The upper skin of a drone's wing, 0.5 mm polycarbonate, is pressed along the span with 3.5 MPa in a gust and would buckle behind the main spar unless something props it off the lower skin. With x aft from the root's leading edge and y outward, the spar's rear face runs from x = 81 at y = 45 to x = 111 at y = 320, the skins there stand 12 to 13 mm apart, and a 3 mm air hose has its centre at x = 107 at y = 45 and x = 121 at y = 222. Ribs 1.5 mm thick are lowered over the prop at y = 120 and 300, with slots 2.2 mm wide that open aft into a duct for the hose and the servo leads; two props are needed per aircraft, 200 a year.

A flat strip of this skin buckles at 3.6 × 2,300 × (0.5 / b)² MPa, so 3.5 MPa allows b up to 24 mm. I place the stringer 22 mm behind the spar at its inner end. The gap closes to 14 mm at the outer end, because the stringer runs parallel to the hose, about 0.7 mm ahead of it, and so walls off the hose's lane.

It is 1.5 mm cedar cut by laser, 276 mm long with the grain along it, so it needs no tool and weighs about 2 g. Its edges follow both skins, 12.6 mm high at the inner end and 11.9 at the outer, and are bonded to them.

At each rib the upper half is notched 2.5 mm wide. The ribs drop in from above and set the stringer's place along the span, while about 6 mm of wood runs through underneath. Their slots have no rear wall, as they open into the duct, so the stringer is pressed forward against the slots' front edges until the glue has set. That takes it about 0.3 mm further from the hose.

The model, in CadQuery:

```python
"""Duct stringer."""

import math
import cadquery as cq

SKIN = 0.4
GLUE = 0.1  # bond line
RIM = 0.18  # bond line between the rims of two skins, and on the free side of a shell
PLATE = 2
STRIP = 1.5

# The wing: two raked edges that curve in to the tip, and a section with one flat rear face
SPAN = 900
CHORD = 202
SWEEP = 0.1  # slope of the leading edge
NOSE_ROUND = 92  # how far it curves back by the tip
RAKE = 0.085  # slope of the trailing edge
TAIL_ROUND = 87  # how far it curves forward by the tip
CROWN = 0.16  # height of the cambered side
BULGE = 0.12  # depth of the other side, under the nose
EXTRA = 0.1  # how much thicker the cambered skin is, inward
AFT_LOAD, FLAT_FROM, TIP_ANGLE = 0.25, 0.5, 88  # section: fullness aft, share of the chord at which the flat face begins

SOCKET_RIB_Y = 120
DUCT_STRINGER = ((104, 45), (125.6, 320))
INNER_RIB_Y = 300  # halved over the stringers
LAP_PLAY = 0.5


def cos(degrees):
    return math.cos(math.radians(degrees))


def steps(start, end, count):
    return [start + (end - start) * k / count for k in range(count + 1)]


def planform(y):
    """x of the leading and the trailing edge."""
    turn = 1 - math.sqrt(1 - (y / SPAN * cos(90 - TIP_ANGLE)) ** 2)
    return SWEEP * y + NOSE_ROUND * turn, CHORD + RAKE * y - TAIL_ROUND * turn


def skin_z(x, y, cambered):
    """z of a skin's inside."""
    (front, back), (tip_front, tip_back) = planform(y), planform(SPAN)
    chord = back - front - SKIN
    size = chord - 0.75 * (tip_back - tip_front) * (y / SPAN) ** 8
    u = min((x - front - SKIN) / chord, 1)  # share of the chord
    v = math.sqrt(u)
    if cambered:
        return RIM + size * CROWN * v * (1 - u) * (1 + AFT_LOAD * u)
    return -size * BULGE * v * max(1 - u / FLAT_FROM, 0) ** 2


def bond_z(x, y, cambered):
    """How far a rib or spar reaches toward a skin."""
    return skin_z(x, y, True) - EXTRA - RIM if cambered else skin_z(x, y, False) + GLUE


def stringer_x(y):
    (x0, y0), (x1, y1) = DUCT_STRINGER
    return x0 + (x1 - x0) * (y - y0) / (y1 - y0)


def lap_z(x, y):
    """The height at which a rib and a stringer are halved."""
    return (bond_z(x, y, True) + bond_z(x, y, False)) / 2


def stringer():
    """x runs along it from its inner end; it is notched for the ribs, which locate it lengthwise."""
    (_, start), (_, end) = DUCT_STRINGER
    stretch = math.dist(*DUCT_STRINGER) / (end - start)

    def edge(cambered, pick):
        return [
            ((y - start) * stretch, pick(bond_z(stringer_x(y) + dx, y, cambered) for dx in (-STRIP / 2, STRIP / 2)))
            for y in steps(start, end, 12)
        ]

    lower = edge(False, max)
    upper = edge(True, min)[::-1]
    knots = list(range(len(lower)))
    notches = [((y - start) * stretch, lap_z(stringer_x(y), y) + 20 / 2) for y in (SOCKET_RIB_Y, INNER_RIB_Y)]

    half = (
        cq.Workplane("XY")
        .spline(lower, parameters=knots)
        .lineTo(*upper[0])
        .spline(upper, parameters=knots)
        .close()
        .extrude(STRIP / 2)
        .pushPoints(notches)
        .rect(PLATE + LAP_PLAY, 20)
        .cutThruAll()
    )
    return half.mirror("XY", union=True)


result = stringer()
```
